Design a support that carries an ABS cover above a steel plate. The underside of the cover is 25 mm over the plate. The support stays on the cover, whose outer face must remain unbroken.

From below, an M5 screw passes the plate and stands 8 mm above it. It is undone whenever the cover comes off, so the thread must last. At worst one support takes a 220 N push from a hand, down or up. Eleven go into each cart: 3,300 a year. Indoors, with splashes of disinfectant.

An unbroken cover means bonding, so the post is ABS like the sheet above it and takes the same cement. It is turned and parted from 20 mm rod to 25 mm length.

The upper end is left solid. Its full face gives 314 mm² of bond, and a 220 N lift puts 0.7 MPa on it.

A thread cut in ABS would wear with repeated use. The lower end therefore has a 6 mm bore for a pressed-in brass M5 insert. The bore is 15 mm deep, which leaves room beyond the screw's 8 mm and still 10 mm of solid plastic under the bond. A 0.5 mm chamfer breaks the lower edge.

CAD program (CadQuery, mm):

```python
"""Deck post."""

import cadquery as cq

DECK_Z = 900
DECK_T = 3
TOP_Z = 872

DECK_POST_H = DECK_Z - DECK_T - TOP_Z

post = (
    cq.Workplane("XY")
    .circle(10)
    .extrude(DECK_POST_H)
    .faces("<Z")
    .edges()
    .chamfer(0.5)
    .faces("<Z")
    .workplane()
    .hole(2 * 3, 15)
)

result = post
```
